This is the drone's front left leg, used again at the rear right. Take x forward, y left and z up from the ground under the rotor centre.

It starts at the end of a 22 mm ground bar at x = 259, y = 193, z = 20, in line with the bar. A 19.4 mm spigot in the bar reaches 24 mm into the leg. An M4 screw, leaning 12° inward, holds it to the spigot from above 16 mm from that end, and a rubber foot covers its first 26 mm. It ends in a 22.2 mm clamp, the program's socket, which sits on the upright outer face of the frame's rail and is centred at x = 198, y = 113, z = 396, and must fill that clamp's 36 mm length. There it lies in a plane leaning 12° inward, raked 34° from upright in that plane and rising toward the middle of the craft. Two M5 bolts cross it along y, 9 mm each side of the clamp's centre, and a 19.4 mm plug inside its last 36 mm keeps it round under them.

A hard landing pushes the foot up with 276 N. Weight matters. 600 a year.

Both ends and their directions are given, and both lie in one leaning plane, so a single bend joins them: 124°, in 22 mm tube to suit the bar and clamp.

The radius is 88 mm, four diameters, made over a mandrel to keep the tube round. The bend stretches the outer wall by 11 / 88 = 12.5%, more than the 10% or so that T6 tube is sure to stand, so the tube is bent as T4 and aged to T6 afterwards. It leaves 33 mm straight at the bottom. The foot needs 26 mm of that, so there is little room for a larger radius.

A 1.2 mm wall leaves a 19.6 mm bore, 0.2 mm wider than the spigot and the plug. In 6061-T6 with a 1.2 mm wall the section modulus is 387 mm³. The foot force acts 122 mm from the bend's outermost point, so 276 × 122 / 387 = 87 MPa. At the lower bolt hole I get at most 276 × 96 / 257 = 103 MPa, well under half the yield strength.

The 5.5 mm bolt holes are drilled in a jig after bending, along y and so not square to the tube. That slant makes the leg handed. The foot screw's 4.5 mm hole goes through one wall only.

The part in CadQuery (millimetres):

```python
"""Leg A. Front left and rear right."""

import math
import cadquery as cq


def sin(degrees):
    return math.sin(math.radians(degrees))


def cos(degrees):
    return math.cos(math.radians(degrees))


def tan(degrees):
    return math.tan(math.radians(degrees))


def polar(radius, degrees):
    return radius * cos(degrees), radius * sin(degrees)


CLEAR = {3: 3.4, 4: 4.5, 5: 5.5, 6: 6.6}  # clearance holes by thread
ARM_Z = 396
RAIL_W = 16
RAIL_Y = 87
FRAME_Y = RAIL_Y + RAIL_W / 2
LEG_D, LEG_WALL, LEG_R, LEG_RAKE, LEG_LEAN, LEG_BEND_X = 22, 1.2, 88, 34, 12, 292
SKID_Y = 193
FOOT_X = 259
FOOT_D = 40
SKID_Z = FOOT_D / 2
LEG_SLOPE = ((ARM_Z - SKID_Z) / cos(LEG_LEAN) - LEG_R * (1 + sin(LEG_RAKE))) / cos(LEG_RAKE)  # from the bend to the socket's middle
SOCKET_L = 36
SOCKET_TILT = math.degrees(math.asin(cos(LEG_RAKE) * sin(LEG_LEAN)))  # of the leg against the rail's face
SOCKET_TURN = math.degrees(math.atan(tan(LEG_RAKE) / cos(LEG_LEAN)))  # from upright, on that face
SOCKET_OFF = SKID_Y - (ARM_Z - SKID_Z) * tan(LEG_LEAN) - FRAME_Y
SOCKET_X = LEG_BEND_X + LEG_R * cos(LEG_RAKE) - LEG_SLOPE * sin(LEG_RAKE)
LEG_BOLTS = (-9, 9)
FOOT_SCREW = 16


def rod(at, along, d, length):
    return cq.Workplane(cq.Plane(origin=at, normal=along)).circle(d / 2).extrude(length)


def bent_tube(d, wall, first, radius, angle, second):
    """A tube that starts at the origin along X and bends toward Y."""
    end = (first + radius * sin(angle), radius * (1 - cos(angle)))
    middle = (first + radius * sin(angle / 2), radius * (1 - cos(angle / 2)))
    path = (
        cq.Workplane("XY")
        .moveTo(0, 0)
        .lineTo(first, 0)
        .threePointArc(middle, end)
        .line(*polar(second, angle))
    )
    return cq.Workplane("YZ").circle(d / 2).circle(d / 2 - wall).sweep(path)


def spot(place, *point):
    return cq.Vector((place * cq.Location(cq.Vector(*point))).toTuple()[0])


def drilled(body, holes):
    """Cuts holes given as (mouth, direction, diameter, depth)."""
    for hole in holes:
        body = body.cut(rod(*hole))
    return body


def leg_place(end, side):
    """X runs out along the ground bar, Y up the leaning plane of the bend."""
    normal = cq.Vector(end, 0, 0).cross(cq.Vector(0, -side * sin(LEG_LEAN), cos(LEG_LEAN)))
    return cq.Location(cq.Plane((end * FOOT_X, side * SKID_Y, SKID_Z), (end, 0, 0), normal))


def socket_seat(end, side):
    """On the leg's axis: X runs up the rail's face along the leg, Z away from the rail."""
    return cq.Location(
        cq.Plane(
            (end * SOCKET_X, side * (FRAME_Y + SOCKET_OFF), ARM_Z),
            (-end * sin(SOCKET_TURN), 0, cos(SOCKET_TURN)),
            (0, side, 0),
        )
    )


def leg_holes(hand):
    seat = leg_place(1, hand).inverse * socket_seat(1, hand)
    inward = spot(seat, 0, 0, -1) - spot(seat, 0, 0, 0)
    bolts = [
        (spot(seat, s, 0, LEG_D / 2 + 1 - s * tan(SOCKET_TILT)).toTuple(), inward.toTuple(), CLEAR[5], LEG_D + 2)
        for s in LEG_BOLTS
    ]
    return [*bolts, ((FOOT_SCREW, LEG_D / 2, 0), (0, -1, 0), CLEAR[4], 4)]


hand = 1

tube = bent_tube(LEG_D, LEG_WALL, LEG_BEND_X - FOOT_X, LEG_R, 90 + LEG_RAKE, LEG_SLOPE + SOCKET_L / 2)

result = drilled(tube, leg_holes(hand))
```
